A glass lifter hangs from one eye, which stands toward the glass from its upright arm. This piece bridges the arm's top and the eye.
- The arm ends in an upright 80 × 80 mm steel tube with a 4.5 mm wall, open at the top. Datum: the centre of that top end.
- An 8 mm plate carries the eye plate. It sits against this piece 78.5 mm from the datum, toward the glass.
- A 3 mm cap closes this piece's other end.
- The eye plate is 15 mm thick and stands in the middle plane. Its root runs from 10 to 102 mm above the datum.
- The eye's hole is 201.5 mm toward the glass and 75 mm up. It carries 4.6 kN, vertical.
- The neighbours are weldable steel. Any closed hollow must breathe into the arm's tube, as the lifter works in rain.
- 200 a year.

The load has to cross from an offset eye into a square tube, so a short closed beam suits it. It measures 90 × 120 × 4 mm and is 125 mm long. Tube of that section is not a standard size, and 25 m a year is too little to have it rolled. So I fold two channels from 4 mm S355MC sheet, with 4 mm inside radii, and butt weld them right through at mid-height of the side walls, where the bending stress is nil.

The height follows the eye plate: its root ends 102 mm up, and 120 mm backs all of it. Stress does not decide it. At the arm tube's near face the moment is 4.6 kN × 161.5 mm = 743 N·m, and 743,000 / 53,600 mm³ gives 14 MPa.

The 90 mm width leaves 5 mm beyond the arm's tube on each side for the weld. That strip is the beam's rounded corner, of 8 mm outside radius, so the side seams fill a flared groove with a 0.6 mm gap at its root and are not plain fillets. Their throat is thinner, but it is enough. The two seams across the 4 mm floor hold well only near its side walls, so I count 32 mm of each one's 80 mm. The moment at the tube's centre is 4.6 kN × 201.5 mm = 927 N·m. Over a seam modulus of 32 × 80 + 80² / 3 = 4,690 mm² it gives 198 N/mm, and the pull adds 4,600 N / 224 mm = 21 N/mm. Together that is about 220 N/mm, or 110 MPa on a 2 mm throat, against a design strength of about 240 MPa for welds in S355. The width also sets the beam's side walls almost over the tube's, so the load passes from wall to wall and hardly bends the floor. At the end away from the glass the beam runs 6.5 mm past the tube, again for the weld.

An 8 mm hole in the lower wall opens into the arm's tube, so air can escape while the ends are welded shut.

The part in CadQuery (millimetres):

```python
"""Head beam.

The origin is the middle of the end toward the glass: 78.5 mm toward the glass from the brief's datum and 60 mm above it.
y points up and z away from the glass.
"""

import cadquery as cq

MAST = 70
MAST_BACK = 230
MAST_Z = MAST_BACK + MAST / 2
HEAD_W = 90
HEAD_H = 120
HEAD_WALL = 4
HEAD_BACK = 187
HEAD_FRONT = 312
HEAD_VENT = 8


def rounded_bar(w, h, corner, length):
    return cq.Workplane("XY").rect(w, h).extrude(length).edges("|Z").fillet(corner)


length = HEAD_FRONT - HEAD_BACK
bore = rounded_bar(HEAD_W - 2 * HEAD_WALL, HEAD_H - 2 * HEAD_WALL, HEAD_WALL, length)
vent = (
    cq.Workplane("XZ", origin=(0, -HEAD_H / 2, MAST_Z - HEAD_BACK))
    .circle(HEAD_VENT / 2)
    .extrude(-2 * HEAD_WALL)
)

result = rounded_bar(HEAD_W, HEAD_H, 2 * HEAD_WALL, length).cut(bore).cut(vent)
```
